- Two equal yokes link two pushers and their lifting slide, passing round the foot of a fixed step between them.
- Datum: a wall line. n is the distance out from it, rising 25° from horizontal; u runs up the wall. The machine table is 135 mm below the datum.
- Slide table: flat face at n 0.25, M4 screws through it at u −108 and −92.
- Pushers, M5 threads in their sides: n/u 11/−40 and 11/−64; 67/−118 and 67/−142.
- The pushers' skins begin at n 21.75 (down to u −76) and n 77.75 (down to u −154).
- The fixed step's skin fills n 50 to 56 and ends at u −64. The yoke rises 95 mm past it.
- The slide pushes with 100 N, which may all land on the rear pusher.
- 240 a year; dust from parts.

The path round the fixed step sets the shape: a front arm, a rear arm and a bridge under both. It is milled from 8 mm plate in 6061 and anodised. This thickness leaves 2 mm beside each M4 thread in the edge that bears on the slide.

The front arm fills n 0.25 to 21.5 and the rear arm n 58 to 77.5, each 0.25 mm short of its pusher's skin. Between them a notch 10 mm wide reaches down to u −160. At full stroke its floor stands at u −65, which is 1 mm below the fixed step's foot. The notch's corners are rounded to 3 mm, so its sides stand 2 mm clear of the fixed step's skin, which leaves 0.8 mm under the foot's edges. With the rear side at n 57, only 0.24 mm would be left at n 56. The M4 screws have 0.25 mm of play each way in the slide table's holes, so the yoke could then strike the fixed step.

The bridge's lower edge runs level, 3 mm above the machine table. At its thinnest the bridge is about 8.3 mm deep. With 50 N on each yoke at a lever of 20 mm, it sees 1,000 × 6 / (8 × 8.3²) = 11 MPa. Four 5.5 mm holes leave some play for aligning the pushers.

The model, in CadQuery:

```python
"""Step yoke. It joins both pushers round the foot of the fixed step."""

import math
import cadquery as cq

LEAN = 25  # the wall's angle from upright
KNEE_Z = 135
STEP_T = 28
STEP_PLAY = 0.25
STEP_STROKE = 95
STEP_SKIN = 6
PUSHER_L = 93
YOKE_T = 8
LOWER_TOP = -61
UPPER_TOP = 17
STEP_FOOT = -64
TABLE_U = (-115, -85)
PITCH = {1.6: 0.35, 2: 0.4, 2.5: 0.45, 3: 0.5, 4: 0.7, 5: 0.8, 6: 1, 8: 1.25}
CLEAR = {1.6: 1.8, 2: 2.4, 3: 3.4, 4: 4.5, 5: 5.5, 6: 6.6, 8: 9}


def sin(angle):
    return math.sin(math.radians(angle))


def cos(angle):
    return math.cos(math.radians(angle))


PUSHERS, PUSHER_HOLES = [(0, UPPER_TOP), (2 * STEP_T, LOWER_TOP)], [(11, -57), (11, -81)]
YOKE_HOLES = [(n + y, u + z) for y, z in PUSHERS for n, u in PUSHER_HOLES]
TABLE_HOLES = [(0, TABLE_U[0] + 7), (0, TABLE_U[1] - 7)]


def prism(points, thickness):
    """A polygon in YZ, extruded to both sides; a third number rounds that corner."""
    body = cq.Workplane("YZ").polyline([point[:2] for point in points]).close().extrude(thickness / 2, both=True)
    for y, z, radius in [point for point in points if len(point) > 2]:
        body = body.edges("|X").edges(cq.selectors.NearestToPointSelector((0, y, z))).fillet(radius)
    return body


def tap(work, d, depth):
    """A blind thread, drilled three pitches deeper."""
    return work.cboreHole(d - PITCH[d], d, depth, depth + 3 * PITCH[d])


def bench(n):
    return n, (3 - KNEE_Z - n * sin(LEAN)) / cos(LEAN)


inner, notch = STEP_T - STEP_SKIN - 2 * STEP_PLAY, STEP_FOOT - STEP_STROKE - 1
outer = inner + 2 * STEP_T

part = prism(
    [
        (STEP_PLAY, UPPER_TOP - 48, 3),
        (STEP_PLAY, TABLE_U[0] - 5),
        (*bench(28), 10),
        (*bench(62), 6),
        (outer, notch, 6),
        (outer, LOWER_TOP - 48, 3),
        # The notch is 2 wider than the fixed step's skin on each side, so that its rounded corners clear the foot
        (2 * STEP_T + 2, LOWER_TOP - 48, 3),
        (2 * STEP_T + 2, notch, 3),
        (2 * STEP_T - STEP_SKIN - 2, notch, 3),
        (2 * STEP_T - STEP_SKIN - 2, notch + 20, 6),
        (inner, UPPER_TOP - PUSHER_L - 4, 6),
        (inner, UPPER_TOP - 48, 3),
    ],
    YOKE_T,
)
part = part.faces(">X").workplane(origin=(0, 0, 0)).pushPoints(YOKE_HOLES).hole(CLEAR[5], YOKE_T)
part = tap(part.faces("<Y").workplane(origin=(0, 0, 0)).pushPoints(TABLE_HOLES), 4, 9)

result = part
```
